A foot pump's chuck fits tyre valves only. This loose adapter lets it fill air beds, and also keeps the pump's ball needle from getting lost.

- The chuck grips a round stem of 7.7 mm, pushed 6 mm deep. Its shell is 14 mm across. A 1.8 mm pin at its centre enters the stem by up to 1.9 mm.
- Air-bed openings are 5 to 7.5 mm wide, in soft plastic. The adapter is held in by hand and must seal.
- Needle: its neck is 4.5 mm thick and 6.2 mm long, between an 8.2 mm collar and a 5.5 mm bead. It should push in and pull out by hand, and must not hinder the chuck.
- Air-bed pressure is well below 1 bar.
- Boot storage, -20 to 60 °C.
- 200,000 a year, as cheap as possible.

Pressure is low and the openings are soft, so one HDPE moulding will do. It stays tough in the cold and flexes enough for a snap.

The butt is a plain 7.7 mm stem, 8 mm long, so the chuck grips it like a valve. From 8.2 mm the nose tapers to 4.2 mm over the last 16 mm, which covers the openings with some to spare. The bore narrows from 4.8 to 2.2 mm. It clears the chuck's pin and leaves a wall of 1 mm at the tip.

A web beside the body carries a ring 6 mm long, with a 4.6 mm bore and a 3.8 mm slot underneath. The needle's neck snaps through the slot, and collar and bead keep it from sliding out. The web starts 8 mm from the butt, beyond the chuck's mouth.

The ring is tilted 18 degrees, but it needs neither a slanted mould slide nor drilling. A fixed core in the lower mould half, with a round head of 4.6 mm on a blade of 3.8 mm, forms bore and slot from underneath. On ejection the ring springs off it: the slot opens by 0.8 mm, hardly more than the 0.7 mm that the needle's neck asks for.

CAD program (FreeCAD, mm):

```python
"""Cone. For air beds. Its butt is a Schrader stem, and its ring stores the needle."""

from math import cos, radians, sin, tan
import FreeCAD as App
import Part
from FreeCAD import Vector

STEM_D = 7.7
CONE_L, CONE_D, HOLDER_AT, HOLDER_TURN, HOLDER_L = 36, 8.2, (-11.5, -11.5), -18, 6
HOLDER_BORE = 4.6
HOLDER_MOUTH = 3.8

X_AXIS = Vector(1, 0, 0)
Z_AXIS = Vector(0, 0, 1)


def polar(start, angle, along, across=0):
    c, s = cos(radians(angle)), sin(radians(angle))
    return start[0] + along * c - across * s, start[1] + along * s + across * c


def outline(corners):
    """A face from corners (x, y) or (x, y, radius)."""
    points = [Vector(c[0], 0, c[1]) for c in corners]
    starts, ends, arcs = [], [], []
    for i, corner in enumerate(corners):
        point = points[i]
        if len(corner) == 2:
            starts.append(point)
            ends.append(point)
            arcs.append(None)
            continue
        radius = corner[2]
        back = (points[i - 1] - point).normalize()
        ahead = (points[(i + 1) % len(points)] - point).normalize()
        half = back.getAngle(ahead) / 2
        start = point + back * (radius / tan(half))
        end = point + ahead * (radius / tan(half))
        middle = point + (back + ahead).normalize() * (radius / sin(half) - radius)
        starts.append(start)
        ends.append(end)
        arcs.append(Part.Arc(start, middle, end).toShape())

    edges = []
    for i, arc in enumerate(arcs):
        if arc:
            edges.append(arc)
        edges.append(Part.LineSegment(ends[i], starts[(i + 1) % len(starts)]).toShape())
    return Part.Face(Part.Wire(edges))


def turned(corners):
    """A round body from corners (x, radius) about X."""
    return outline(corners).revolve(Vector(0, 0, 0), X_AXIS, 360)


cone = turned([(0, 0), (0, STEM_D / 2, 0.8), (-8, STEM_D / 2), (-10, CONE_D / 2), (-20, CONE_D / 2, 40), (-CONE_L, 2.1), (-CONE_L, 0)])

web_points = [(HOLDER_AT[0] - 3.5, 0), *[polar(HOLDER_AT, HOLDER_TURN, x, 3) for x in (-2.4, 2.4)], (HOLDER_AT[0] + 3.5, 0)]
web_wire = Part.makePolygon([Vector(x, y, -1.5) for x, y in web_points + web_points[:1]])
web = Part.Face(web_wire).extrude(Vector(0, 0, 3))

holder = turned([(-HOLDER_L / 2, 0), (-HOLDER_L / 2, CONE_D / 2, 0.5), (HOLDER_L / 2, CONE_D / 2, 0.5), (HOLDER_L / 2, 0)])
holder = holder.cut(Part.makeCylinder(HOLDER_BORE / 2, HOLDER_L, Vector(-HOLDER_L / 2, 0, 0), X_AXIS))
# the needle snaps in from underneath
holder = holder.cut(Part.makeBox(HOLDER_L, HOLDER_MOUTH, CONE_D, Vector(-HOLDER_L / 2, -HOLDER_MOUTH / 2, -CONE_D)))
holder = holder.rotated(Vector(0, 0, 0), Z_AXIS, HOLDER_TURN).translated(Vector(*HOLDER_AT, 0))

bore = turned([(0, 0), (0, 2.4), (-20, 2.1), (-CONE_L, 1.1), (-CONE_L, 0)])

result = cone.fuse(web).fuse(holder).cut(bore).removeSplitter()
Part.show(result)
```
